This cap closes one end of a dry electronics housing on an underwater vehicle that dives to 500 m, where the sea presses with 5.0 MPa. The housing is an aluminium tube of 220 mm outside and 200 mm bore, with four M5 threads in its end, 105 mm from the axis at 45°. Six thruster leads and the supply enter by 3/4-16 UNF connectors with 32 mm shells, a control lead by a 5/8-18 one, and a spare 1/2-20 port is wanted. Inside, the cap carries an equipment tray by a 6 mm dowel on the axis and two M6 screws, 24 mm apart and 31.5 mm off the axis. Earth studs are M5. It must come off at sea by hand. Six a year.

The sea pushes the cap onto the tube, so the screws only hold it at the surface, and thickness does the work. A 12 mm flange and a 20 mm spigot make 32 mm. As a plate on a 200 mm bore it sees 1.24 × 5.0 × 100² / 32² = 61 MPa, and about twice that at a port's edge, against 240 for 6061-T6. It is turned in two chuckings, then drilled in a jig.

Two O-rings of 3.53 mm lie in grooves in the spigot, squeezed by about 20%; if one leaks, the other holds.

Eight ports lie on a 70 mm radius, 53.6 mm apart, which leaves 21.6 mm between connector shells. The supply enters 28 mm from the centre, 45 mm from its nearest neighbours. Four tapped M5 holes between the fixing screws jack the cap out against the grip of the O-rings.

CAD program (build123d, mm):

```python
"""Power cap."""

from collections import namedtuple
from dataclasses import dataclass
from functools import cache
from math import cos, radians, sin, tan
from build123d import *

FORE, AFT = -1, 1
ENDS = (FORE, AFT)
X, Y, Z = Vector(1, 0, 0), Vector(0, 1, 0), Vector(0, 0, 1)
PITCH = {3: 0.5, 4: 0.7, 5: 0.8, 6: 1, 8: 1.25, 10: 1.5, 12: 1.75, 16: 2, 20: 2.5}  # ISO 261, coarse
CLEAR = {3: 3.4, 4: 4.5, 5: 5.5, 6: 6.6, 8: 9, 10: 11, 12: 13.5, 16: 17.5}  # ISO 273, medium
PORT_D, LINK_PORT_D, BIG_PORT_D, HIGH_PORT_D, GLAND_PORT_D = 12.7, 15.875, 19.05, 24, 32
PORT_PITCH = {PORT_D: 1.27, LINK_PORT_D: 1.411, BIG_PORT_D: 1.588, HIGH_PORT_D: 1.5, GLAND_PORT_D: 1.5}
PLATE = 12
MOTOR_WALL = 10
FLANGE = 12
GROOVE_W = 4.8
GROOVE_DEEP = 2.75
LEAD_IN, LEAD_IN_ANGLE = 4, 15  # ISO 3601-2, at each bore that an O-ring enters
CAP_SCREWS = 4
CAN_D = 220
CAN_BORE = 200
CAN_SPIGOT = 20
CAN_PORT_R = 70
CAN_PLAY = 0.18
INLET_AT, VENT_AT, CAP_EARTH = (0, -28), (0, -CAN_PORT_R), (-38, -28)  # on the caps
TRAY_T = {"Power tray": 25, "Control tray": PLATE}
TRAY_DOWEL = (6, 20)
BRACKET_SCREW = 19
BRACKET_SCREWS = (24, 56)


def at(origin, z_dir=Z, x_dir=None):
    """A place, by its origin and the way that its z axis points."""
    z_dir = Vector(z_dir).normalized()
    if x_dir is None:
        x_dir = X if abs(z_dir.X) < 0.9 else Y
    return Location(Plane(origin=origin, x_dir=x_dir, z_dir=z_dir))


def ring(radius, count, start=0):
    return [(radius * cos(radians(start + 360 * i / count)), radius * sin(radians(start + 360 * i / count))) for i in range(count)]


def chamfered(rows):
    """Corners (r, z), or (r, z, chamfer), as plain points."""
    points = []
    for before, row, after in zip([rows[-1], *rows], rows, [*rows[1:], rows[0]]):
        corner = Vector(row[:2])
        points += [corner + (Vector(p[:2]) - corner).normalized() * row[2] for p in (before, after)] if len(row) > 2 else [corner]
    return [(p.X, p.Y) for p in points]


def half_section(*rows):
    """The sketch that a turned piece is revolved from."""
    with BuildSketch(Plane.XZ) as sketch:
        with BuildLine():
            Polyline(*chamfered(rows), close=True)
        make_face()
    return sketch.sketch


def mouth(r, z, inward):
    """The two corners of the cone that leads an O-ring into a bore, from the face at z."""
    return [(r + LEAD_IN * tan(radians(LEAD_IN_ANGLE)), z), (r, z + inward * LEAD_IN)]


def groove(inner_d, outer_d, z, width):
    return half_section((inner_d / 2, z), (outer_d / 2, z), (outer_d / 2, z + width), (inner_d / 2, z + width))


@dataclass(frozen=True)
class Drilled:
    """A hole that starts at a point of a face. Tapped holes are drawn at the thread's diameter."""
    start: tuple
    along: tuple
    d: float
    depth: float
    tapped: bool = False
    blind: bool = False
    sink: float = 0
    reamed: bool = False

    @property
    def pitch(self):
        return {**PITCH, **PORT_PITCH}.get(self.d, 0)

    @property
    def core(self):
        return round(self.d - self.pitch, 1) if self.tapped else self.d

    @property
    def core_depth(self):
        return self.depth + 3 * self.pitch * self.blind * self.tapped

    def section(self):
        r, core = self.d / 2, self.core / 2
        mouth = [(self.sink / 2 + 2, -2), (r, self.sink / 2 - r)] if self.sink else [(r, -2)]
        point = [(core, self.depth), (core, self.core_depth)] * self.tapped + [(0, self.core_depth + core * tan(radians(31)))]
        end = [(r, self.depth), *point] if self.blind else [(r, self.depth + 1), (0, self.depth + 1)]
        return half_section((0, -2), *mouth, *end)


@cache
def drill(hole):
    with BuildPart() as tool:
        revolve(hole.section(), Axis.Z)
    return tool.part.moved(at(hole.start, hole.along))


def drills(holes):
    return [drill(hole) for hole in holes]


def down(points, z, d, depth, **kind):
    return [Drilled((x, y, z), (0, 0, -1), d, depth, **kind) for x, y in points]


def up(points, z, d, depth, **kind):
    return [Drilled((x, y, z), (0, 0, 1), d, depth, **kind) for x, y in points]


def cap_screws(diameter, start=45):
    return ring((diameter - MOTOR_WALL) / 2, CAP_SCREWS, start)


def o_ring_groove(bore, middle):
    return groove(bore - 2 * GROOVE_DEEP, bore, middle - GROOVE_W / 2, GROOVE_W)


def earth_hole(start, along):
    return Drilled(start, along, 5, 8, tapped=True, blind=True)


CAN_GROOVES = (7, 14)
SOCKETS, TRANSFORMER_SOCKETS = ring(CAN_PORT_R, 8, 22.5), ring(CAN_PORT_R, 3, 90)
SPARE_SOCKET = 4
LINK_SOCKET = 7
CONTROL_SOCKETS = dict(zip(("colour camera", "low-light camera", "altimeter", "link", "spare", "pan", "stern lamps", "heading unit", "fibre", "sonar", "tilt", "bow lamps"),
                           ring(CAN_PORT_R, 12, 15)))
Cap = namedtuple("Cap", "ports earth inner_earths tray", defaults=((), None))  # ports: the thread at each place
CAN_PORTS = {"Blank cap": Cap({VENT_AT: PORT_D}, (0, 0)),
             "Power cap": Cap({**dict.fromkeys([INLET_AT, *SOCKETS], BIG_PORT_D), SOCKETS[SPARE_SOCKET]: PORT_D, SOCKETS[LINK_SOCKET]: LINK_PORT_D}, CAP_EARTH, [CAP_EARTH], "Power tray"),
             "Connector cap": Cap({**dict.fromkeys(CONTROL_SOCKETS.values(), PORT_D), CONTROL_SOCKETS["link"]: LINK_PORT_D, INLET_AT: BIG_PORT_D}, CAP_EARTH, [CAP_EARTH], "Control tray"),
             "Transformer cap": Cap(dict(zip(TRANSFORMER_SOCKETS, (PORT_D, BIG_PORT_D, HIGH_PORT_D))), VENT_AT, ring(CAN_PORT_R, 12)[8:11])}
BRACKET_ON_CAP = {name: [(e * BRACKET_SCREWS[0] / 2, t / 2 + BRACKET_SCREW) for e in ENDS] for name, t in TRAY_T.items()}


def can_cap_holes(name):
    """The cap's own screws draw it in over both O-rings, and jack it out again in the four tapped holes between theirs. A dowel on its axis centres a tray."""
    cap = CAN_PORTS[name]
    rim = up(cap_screws(CAN_D), -FLANGE, CLEAR[5], FLANGE) + up(cap_screws(CAN_D, 0), -FLANGE, 5, FLANGE, tapped=True)
    ports = [hole for point, d in cap.ports.items() for hole in up([point], -FLANGE, d, FLANGE + CAN_SPIGOT, tapped=True)]
    earths = [earth_hole((*cap.earth, -FLANGE), (0, 0, 1))] + [earth_hole((*point, CAN_SPIGOT), (0, 0, -1)) for point in cap.inner_earths]
    if cap.tray:
        inside = down(BRACKET_ON_CAP[cap.tray], CAN_SPIGOT, 6, 14, tapped=True, blind=True) + down([(0, 0)], CAN_SPIGOT, TRAY_DOWEL[0], TRAY_DOWEL[1] / 2 + 2, blind=True, reamed=True)
    else:
        inside = down([(0, 0)], CAN_SPIGOT, 12, 18, tapped=True, blind=True) * (name == "Transformer cap")
    return rim + ports + inside + earths


name = "Power cap"

spigot = (CAN_BORE - CAN_PLAY) / 2
with BuildPart() as part:
    revolve(half_section((0, -FLANGE), (CAN_D / 2, -FLANGE, 0.5), (CAN_D / 2, 0, 0.5), (spigot, 0), (spigot, CAN_SPIGOT, 1), (0, CAN_SPIGOT)), Axis.Z)
    for z in CAN_GROOVES:
        revolve(o_ring_groove(CAN_BORE, z), Axis.Z, mode=Mode.SUBTRACT)
    add(drills(can_cap_holes(name)), mode=Mode.SUBTRACT)

result = part.part
```
